- Shelf for the power electronics in the tail of an underwater vehicle. Distances aft of the hull joint; heights from the axis.
- It fits between two tray walls, 184 apart inside, which end 180 aft. Their 4.5 mm holes are at 45 and 160, height 12; screws come from outside.
- Below lies a battery, its top at −11, from 15 to 182.
- A control board, 120 × 110, centred at 90, with five M3 holes: at ±55 by ±50 and in the middle. Four driver chips on it need cooling.
- A motor driver, 100 × 50 × 30, and a relay, 44 × 32 × 36, each with two M4 threads on its long middle line, 80 apart in the driver and 28 in the relay. Their middles must stay 150 from a compass at 140 aft, height 105.
- Leads must get from below to above.
- Hull inside: radius 117 at 292 aft. Dry, five a year.

The compass decides the layout. Driver and relay hang under the deck's far end, 260 aft, at least 175 from the compass. So the deck is 267 long and runs on 112 beyond the tray.

It is a channel of 3 mm 5052, laser cut with two bends. The flanges, 30 high, stiffen that overhang and meet the tray's walls at 184. They have 5.4 mm holes for clinch nuts, because the screws come from outside and a loose nut couldn't be held behind the flange once everything is in.

The underside is at −7, 4 above the battery, which leaves room for a foam pad that holds it down.

The board stands on five standoffs pressed into 4.2 mm holes, 5 above the sheet. Soft pads fill that gap under the chips, and the aluminium spreads their heat. Driver and relay are held by screws from above, through 4.5 mm holes. A 22 mm hole with a grommet, between relay and board, takes the leads up.

The part in OpenSCAD (millimetres):

```openscad
// Aft deck. x runs forward from the hull joint, so places aft of it are negative; z counts up from the axis.

$fn = 96;
eps = 1;

SHEET = 3;
BEND_R = 3;
BATTERY_WIDE = 181;
SIDE_PLAY = 1.5;
TRAY_HALF = BATTERY_WIDE / 2 + SIDE_PLAY;
DECK_Z = -4;
CHANNEL = 30;
DECK_BOLT_Z = 12;
DECK_UNDER = DECK_Z - SHEET;
AFT_DECK = [-292, -25];
AFT_DECK_BOLTS = [-160, -45];
AFT_GROMMETS = [[-202, 15]];
GROMMET_HOLE = 22;

// a module's place and its tapped holes
THRUSTER_CARD = [[-260, -20], [[0, -40], [0, 40]]];
RELAY = [[-260, 56], [[-14, 0], [14, 0]]];
CONTROL_BOARD = [[-90, 0], [for (x = [-55, 55], y = [-50, 50]) [x, y], [0, 0]]];  // turned about, so that the rudders' sockets lie in the hull's mouth

CLEAR_4 = 4.5;
OUTER_BEND = BEND_R + SHEET;
NUT_HOLE = 5.4;
STANDOFF_HOLE = 4.2;

function module_holes(modules) = [for (m = modules, p = m[1]) m[0] + p];

// A trough's section, rounded at its two lower corners
module trough(half, bottom, top, r) {
    hull() {
        for (side = [-1, 1])
            translate([side * (half - r), bottom + r]) circle(r);
        translate([-half, bottom + r]) square([2 * half, top - bottom - r]);
    }
}

// The section of bent sheet
module section() {
    top = DECK_UNDER + CHANNEL;
    difference() {
        trough(TRAY_HALF, DECK_UNDER, top, OUTER_BEND);
        trough(TRAY_HALF - SHEET, DECK_Z, top + eps, BEND_R);
    }
}

module deck_holes(points, d) {
    for (p = points)
        translate([p[0], p[1], DECK_UNDER - eps])
            cylinder(d = d, h = SHEET + 2 * eps);
}

difference() {
    translate([AFT_DECK[0], 0, 0])
        rotate([90, 0, 90])
            linear_extrude(AFT_DECK[1] - AFT_DECK[0]) section();

    for (x = AFT_DECK_BOLTS)
        translate([x, 0, DECK_BOLT_Z])
            rotate([90, 0, 0])
                cylinder(d = NUT_HOLE, h = 2 * (TRAY_HALF + eps), center = true);

    deck_holes(module_holes([THRUSTER_CARD, RELAY]), CLEAR_4);
    deck_holes(module_holes([CONTROL_BOARD]), STANDOFF_HOLE);
    deck_holes(AFT_GROMMETS, GROMMET_HOLE);
}
```
